Lower outer skin of the door on a robot's round book compartment. Heights are from the floor, angles from straight back, positive toward the hinge.

It lies on two curved ribs, outer radius 210 mm, 6 mm thick, with undersides at 366 and 570 mm, and must end flush with neighbouring skins at radius 214 mm. Those start at ±75.1°. Another skin starts at 593 mm above it; a fixed rim lies at 360 mm below.

Staff pull the door open by hand at the middle, about 540 mm up. Behind it sits a lock with a 10 mm keyhole at -64°, 541 mm up. The door comes ajar with the key still in, which takes 4 mm more room toward the free edge.

People lean on it with up to 160 N, and trolleys scuff it. Needed: 100 a year.

The skin is a plain part of a cylinder, so I cut it flat, openings included, and drape-form it over a curved mould. Gloss black ABS sheet, coloured right through, needs no paint and doesn't show a second colour when scuffed.

Flush outsides at 214 mm over ribs at 210 mm make it 4 mm thick. It is bonded to the ribs, which carry the load of someone leaning.

It spans ±74.4°, which leaves a gap of about 2.6 mm to the skins beside it. From 362 to 592 mm high it clears the rim by 2 mm and the upper skin by 1 mm.

The pull is a slot about 60 × 26 mm with rounded ends, so no handle sticks out in an aisle. The keyhole is a slot 14 × 10 mm, its extra 4 mm on the side of the free edge.

The model, in OpenSCAD:

```openscad
// Door.

$fn = 96;

DRUM_R = 214;
SKIN_T = 4;
SKIN_IN = DRUM_R - SKIN_T;
DOOR_Z = 362;
DOOR_TOP = 592;
DOOR_HALF = 74.4;
PULL_SLOT_Z = 540;
PULL_SLOT_H = 26;
PULL_SLOT_HALF = 8;
RING_Z = 559;
LOCK_ANGLE = -64;
KEYHOLE_D = 10;
KEYHOLE_L = 14;
KEYHOLE_DROP = 18;
KEYHOLE_ANGLE = LOCK_ANGLE - (KEYHOLE_L - KEYHOLE_D) / 2 / DRUM_R * 180 / PI;  // it runs on toward the free edge, so that the door comes ajar with the key in

// A frame on a round wall: x along the wall, y up, z outward.
// Angles count from the rear (+x) toward the robot's right (+y).
module radial(r, angle, z)
    rotate([0, 0, angle])
        translate([r, 0, z])
            rotate([90, 0, 90])
                children();

module sector(r0, r1, z0, z1, a0, a1)
    rotate([0, 0, a0])
        rotate_extrude(angle = a1 - a0, $fn = 360)
            translate([r0, z0])
                square([r1 - r0, z1 - z0]);

// A level slot with round ends in a round wall.
module wall_slot(r, angle, half, z, height) {
    corner = height / 2 - 0.5;
    hull()
        for (side = [-1, 1], end = [-1, 1])
            radial(r, angle + side * half, z)
                translate([-side * corner, end * (height / 2 - corner), -8])
                    cylinder(r = corner, h = 16);
}

difference() {
    sector(SKIN_IN, DRUM_R, DOOR_Z, DOOR_TOP, -DOOR_HALF, DOOR_HALF);

    wall_slot(DRUM_R, 0, PULL_SLOT_HALF, PULL_SLOT_Z, PULL_SLOT_H);

    // for the lock's key
    radial(DRUM_R, KEYHOLE_ANGLE, RING_Z - KEYHOLE_DROP)
        hull()
            for (side = [-1, 1])
                translate([side * (KEYHOLE_L - KEYHOLE_D) / 2, 0, -8])
                    cylinder(d = KEYHOLE_D, h = 10);
}
```
